- Foot of a 165 kg robot arm; 300 a year. Datum: floor z 0, turning axis x = y = 0, front −y; angles from +x.
- Floor: eight M24 anchors on a 632 mm circle at 30, 50, 130, 150, 214, 236, 304, 326°; 16 mm pins at 40, 140°.
- Reducer on top: face z 238, flange 460 mm, pilot 380, sixteen M12 on a 430 circle from 0°, 10 mm pin at 11.25°. It hangs to z 171, with a cable below.
- Rear panel 304 × 214: plane y 380, six M6 at x 0, ±140 and z 20, 210. The connectors and board behind it fill x ±113, z 45 to 185.
- Inside, facing the panel and reached through its opening: hose clip, M8 at x −105, y −23, z 48; earth screw, M6 at x 110, y 320, z 52.
- Two 25 mm rods along x at y 272 and 316, z 233, held beyond x ±131. Their sliding block hangs to z 212. Either end may take 135 kN.
- A finger sweeps radius 276 to 317 down to z 253.
- Loads: 13.4 kN weight, 25 kN m tilting, 11.3 kN m turning.
- Dust, coolant.

The base must join a round reducer to spread anchors, and house cables. One ductile iron sand casting does all of it, and bears blows better than grey iron.

- A barrel with walls of about 14 mm carries the reducer's seat. Three hollow ribs, 136 mm wide, and the rear connector box brace it down to a flange of 714 mm.
- Tilting loads the worst anchor with 2 × 25 / (8 × 0.316) = 20 kN, light for M24.
- Four feet stand 5 mm proud under the anchors, so only they are machined, not the whole sole.
- The cast floor, 15 mm thick, keeps dirt out from below.
- The seat ring is 36 mm thick, which leaves iron under the M12 threads.
- The box roof lies at z 209, 3 mm under the sliding block. The rod lugs end at z 251, 2 mm under the finger, and spread into barrel and box to pass on the 135 kN.
- Ribs and box have 1.5° of draft.

The part in CadQuery (millimetres):

```python
"""Base."""

import math
import cadquery as cq

PITCH = {6: 1, 8: 1.25, 12: 1.75}  # ISO 261, coarse
LEAD_IN = 0.8  # chamfer at the mouth of each seat
EDGE_BREAK, CAST_BREAK = 0.5, 1  # chamfer on holes that lie open to the hand; what facing leaves of the bevel that is cast round a machined pad
DOWEL = {10: 30}  # ISO 8734 m6: length by diameter
DOWEL_FIT = 0.02
TOOLING_D = 9  # holes that bolt a casting to the machine's table


def polar(r, angle):
    return r * math.cos(math.radians(angle)), r * math.sin(math.radians(angle))


def ring(r, count, start=0.0):
    return [polar(r, start + 360 * k / count) for k in range(count)]


# The reducer's case: depth of its flange below the output face, pilot, screws and dowel
OUTPUT_Z, CASE_FLANGE, PILOT_R = 312, 74, 190
CASE_POINTS, CASE_PIN = ring(215, 16), (10, polar(215, 11.25))

BASE_TOP, BASE_SOLE, BASE_FLOOR, BASE_FLANGE = OUTPUT_Z - CASE_FLANGE, 5, 20, 26
BASE_WALL = [(0, BASE_SOLE), (357, BASE_SOLE), (356.4, BASE_FLANGE, 7), (262, BASE_FLANGE, 8), (258, 186, 14), (237, 234), (0, 234)]
BASE_INSIDE = [(0, BASE_FLOOR), (248, BASE_FLOOR), (244, 180, 12), (232, 202, 8), (0, 202)]
BASE_SEAT_R = 235
RIB_WIDTH, RIB_WALL, RIB_ANGLES = 136, 14, (0, 180, 270)
RIB_SIDE = [(0, BASE_SOLE), (343, BASE_SOLE), (312, 186, 60), (236, 233), (0, 233)]
RIB_INSIDE = [(0, BASE_FLOOR), (325, BASE_FLOOR), (299, 177, 46), (240, 200), (0, 200)]
FOOT_R, FOOT_ARC, FOOT_ANGLES = (282, 350), 40, (45, 135, 225, 315)
BOX_WIDTH, BOX_BACK, BOX_ROOF, BOX_WALL = 330, 380, 209, 12  # connector box
BOX_SIDE = [(150, BASE_SOLE), (BOX_BACK, BASE_SOLE), (BOX_BACK, 270), (345, 270, 8), (338, BOX_ROOF, 8), (150, BOX_ROOF)]
BOX_WINDOW, BOX_WINDOW_Z, BOX_ROOM = (250, 156), 115, (176, 14, 108, 24)  # room: height, corner, middle, depth behind the panel
PANEL_SCREWS = [(x, y) for x in (-140, 0, 140) for y in (-95, 95)]
SLIDER_AT = (294, 233)
SLIDER_RODS = [(-22, 0), (22, 0)]
SLIDER_ROD_D = 25
SLIDER_LUG = (131, 158, 251)  # from x, to x, top
SLIDER_LUG_PLAN = [(158, 160, 4), (158, 360), (100, 360), (100, 348), (131, 337, 4), (131, 248, 20), (70, 210)]  # a wall that spreads into the base's barrel and the box's back
BASE_CLIP_AT, BASE_EARTH_AT, FLOOR_POST = (-105, -23, 48), (110, 320, 52), (24, 24, 12)  # posts that face the window: width, depth, height over the screw
DRAFT = 1.5  # degrees
SPOT_FACE = (50, 2)  # under the washers of the anchors


def outline(points):
    """A closed outline; a third number rounds that corner."""
    corners = [p[:2] for p in points]
    sketch = cq.Sketch().polygon(corners + corners[:1])
    for x, y, *radius in points:
        if radius:
            sketch = sketch.reset().vertices(cq.selectors.NearestToPointSelector((x, y, 0))).fillet(radius[0])
    return sketch.reset()


def sector(r0, r1, angle, arc, z, inset=0):
    """The outline of a ring's sector, drawn in by the inset on every side."""
    r0, r1 = r0 + inset, r1 - inset
    half0, half1 = (arc / 2 - math.degrees(math.asin(inset / r)) for r in (r0, r1))
    return (
        cq.Workplane("XY", origin=(0, 0, z))
        .moveTo(*polar(r0, angle - half0))
        .lineTo(*polar(r1, angle - half1))
        .threePointArc(polar(r1, angle), polar(r1, angle + half1))
        .lineTo(*polar(r0, angle + half0))
        .threePointArc(polar(r0, angle), polar(r0, angle - half0))
        .close()
        .val()
    )


def turn(profile):
    """Revolves (r, z) points about z."""
    return cq.Workplane("XZ").placeSketch(outline(profile)).revolve(360, (0, 0, 0), (0, 1, 0))


def drafted_rib(profile, width):
    return turn(profile).intersect(cq.Workplane("XY").center(300, 0).rect(400, width).extrude(BASE_TOP, taper=DRAFT))


def blend(casting, feature, r=5, above=BASE_SOLE + 1):
    """Adds a feature and rounds the corners where it meets the casting."""
    parts = (casting.val(), feature.val())

    def meets(edge):
        middle = cq.Vertex.makeVertex(*edge.positionAt(0.5).toTuple())
        return middle.Z > above and all(middle.distance(part) < 1e-3 for part in parts)

    return casting.union(feature).edges().filter(meets).fillet(r)


def level(z):
    return cq.Plane((0, 0, z), (1, 0, 0), (0, 0, 1))


def rearward(origin):
    """The plane that looks along +y; its y is the piece's z."""
    return cq.Plane(origin, (-1, 0, 0), (0, 1, 0))


def drill(plane, points, profile):
    """Like holes in one face; the plane's z points out of the metal."""
    tool = turn(profile).val()
    return cq.Workplane(plane).pushPoints(points).eachpoint(lambda place: tool.moved(place), True)


def plain(plane, points, d, depth, near=0, far=0):
    """Straight holes, with chamfers at the mouth and at the far end."""
    r = d / 2
    profile = [(0, 0), (r + near, 0)]
    if near:
        profile.append((r, -near))
    if far:
        profile.append((r, far - depth))
    return drill(plane, points, profile + [(r + far, -depth), (0, -depth)])


def tapped(plane, points, m, depth):
    """Blind threads are drilled three pitches deeper."""
    pilot = round(m - PITCH[m] + 0.01, 1) / 2
    drilled = depth + 3 * PITCH[m]
    return drill(plane, points, [(0, 0), (m / 2, 0), (m / 2, -depth), (pilot, -depth), (pilot, -drilled), (0, -drilled)])


def base_room():
    room = turn(BASE_INSIDE)
    rib = drafted_rib(RIB_INSIDE, RIB_WIDTH - 2 * RIB_WALL)
    for angle in RIB_ANGLES:
        room = room.union(rib.rotate((0, 0, 0), (0, 0, 1), angle))
    window = (
        cq.Workplane("XZ", origin=(0, BOX_BACK + 10, BOX_WINDOW_Z))
        .rect(*BOX_WINDOW)
        .extrude(210)
        .edges("|Y")
        .fillet(14)
    )
    height, corner, middle, behind = BOX_ROOM
    inside = (
        cq.Workplane("XZ", origin=(0, BOX_BACK - behind, middle))
        .rect(BOX_WIDTH - 2 * BOX_WALL - 12, height)
        .extrude(200 - behind)
        .edges("|Y")
        .fillet(corner)
    )
    return room.union(window).union(inside)


def connector_box():
    return (
        cq.Workplane("YZ", origin=(-BOX_WIDTH / 2, 0, 0))
        .placeSketch(outline(BOX_SIDE))
        .extrude(BOX_WIDTH)
        .intersect(cq.Workplane("XY").center(0, BOX_BACK / 4).rect(BOX_WIDTH, 2 * BOX_BACK).extrude(300, taper=DRAFT))
        .faces(">Y")
        .edges()
        .chamfer(CAST_BREAK)
    )


def slider_lugs():
    lug = (
        cq.Workplane("XY", origin=(0, 0, BOX_ROOF - 4))
        .placeSketch(outline(SLIDER_LUG_PLAN))
        .extrude(SLIDER_LUG[2] - BOX_ROOF + 4, taper=DRAFT)
        .cut(turn([(0, 200), (BASE_SEAT_R - 6, 200), (BASE_SEAT_R + 12, 260), (0, 260)]))
    )
    return lug, lug.mirror("YZ")


def foot(angle):
    inset = BASE_SOLE * math.tan(math.radians(DRAFT))
    bottom = sector(*FOOT_R, angle, FOOT_ARC, 0, inset)
    top = sector(*FOOT_R, angle, FOOT_ARC, BASE_SOLE)
    return cq.Workplane(obj=cq.Solid.makeLoft([bottom, top], True))


def base_casting():
    base = turn(BASE_WALL)
    rib = (
        drafted_rib(RIB_SIDE, RIB_WIDTH)
        .edges()
        .filter(lambda e: abs(e.Center().y) > RIB_WIDTH / 3 and e.Center().x > BASE_SEAT_R and e.Center().z > BASE_FLANGE)
        .fillet(6)
    )
    for angle in RIB_ANGLES:
        base = blend(base, rib.rotate((0, 0, 0), (0, 0, 1), angle))
    base = blend(base, connector_box())
    for lug in slider_lugs():
        base = base.union(lug)
    for angle in FOOT_ANGLES:
        base = base.union(foot(angle))
    base = base.cut(base_room())
    width, depth, over = FLOOR_POST
    for x, y, z in (BASE_CLIP_AT, BASE_EARTH_AT):
        post = (
            cq.Workplane("XY")
            .box(width, depth, z + over - (BASE_FLOOR - 5), centered=(True, True, False))
            .edges("|Z")
            .fillet(4)
            .translate((x, y - depth / 2, BASE_FLOOR - 5))
        )
        base = base.union(post)
    ceiling = BASE_INSIDE[-1][1]
    return base.union(turn([
        (0, ceiling),
        (BASE_SEAT_R + 1, ceiling),
        (BASE_SEAT_R, BASE_TOP - CAST_BREAK),
        (BASE_SEAT_R - CAST_BREAK, BASE_TOP),
        (0, BASE_TOP),
    ]))


base = base_casting()

# A machined bore with its lead-in
base = base.cut(drill(level(BASE_TOP), [(0, 0)], [(0, 0), (PILOT_R + LEAD_IN, 0), (PILOT_R, -LEAD_IN), (PILOT_R, -40), (0, -40)]))

# Reducer
base = base.cut(tapped(level(BASE_TOP), CASE_POINTS, 12, 26))
base = base.cut(plain(level(BASE_TOP), [CASE_PIN[1]], CASE_PIN[0] - DOWEL_FIT, DOWEL[CASE_PIN[0]] / 2 + 1))

# Floor: M24 anchors, ISO 273 fine
anchor_r, spot_r, spot_depth = 25 / 2, SPOT_FACE[0] / 2, SPOT_FACE[1]
base = base.cut(drill(
    level(BASE_FLANGE),
    [polar(316, a) for a in (214, 236, 304, 326, 30, 50, 130, 150)],
    [
        (0, 0),
        (spot_r + EDGE_BREAK, 0),
        (spot_r, -EDGE_BREAK),
        (spot_r, -spot_depth),
        (anchor_r + EDGE_BREAK, -spot_depth),
        (anchor_r, -spot_depth - EDGE_BREAK),
        (anchor_r, EDGE_BREAK - BASE_FLANGE),
        (anchor_r + EDGE_BREAK, -BASE_FLANGE),
        (0, -BASE_FLANGE),
    ],
))

# Tooling
base = base.cut(plain(level(BASE_FLANGE), [polar(316, a) for a in (19, 161, 200, 250, 290, 340)], TOOLING_D, BASE_FLANGE - BASE_SOLE, EDGE_BREAK, EDGE_BREAK))

# Locating: for the pins of the floor plate
base = base.cut(plain(level(BASE_FLANGE), [polar(316, a) for a in (40, 140)], 16, BASE_FLANGE, EDGE_BREAK, EDGE_BREAK))

# Panel, clip and earth
base = base.cut(tapped(rearward((0, BOX_BACK, BOX_WINDOW_Z)), PANEL_SCREWS, 6, 15))
base = base.cut(tapped(rearward(BASE_CLIP_AT), [(0, 0)], 8, 12))
base = base.cut(tapped(rearward(BASE_EARTH_AT), [(0, 0)], 6, 12))

# Stop rods
lug_width = SLIDER_LUG[1] - SLIDER_LUG[0]
for side in (1, -1):
    lug_face = cq.Plane((side * SLIDER_LUG[1], *SLIDER_AT), (0, side, 0), (side, 0, 0))
    base = base.cut(plain(lug_face, SLIDER_RODS, SLIDER_ROD_D, lug_width, 1.5))

# Drain of the stop's trough
drain = cq.Plane((SLIDER_LUG[1], SLIDER_AT[0], BOX_ROOF + 5), (0, 1, 0), (1, 0, 0))
base = base.cut(plain(drain, [(0, 0)], TOOLING_D, lug_width))

# Stop rod lock
base = base.cut(plain(level(SLIDER_LUG[2]), [(sum(SLIDER_LUG[:2]) / 2, SLIDER_AT[0] + y) for y, _ in SLIDER_RODS], 6, 10, EDGE_BREAK))

result = base
```
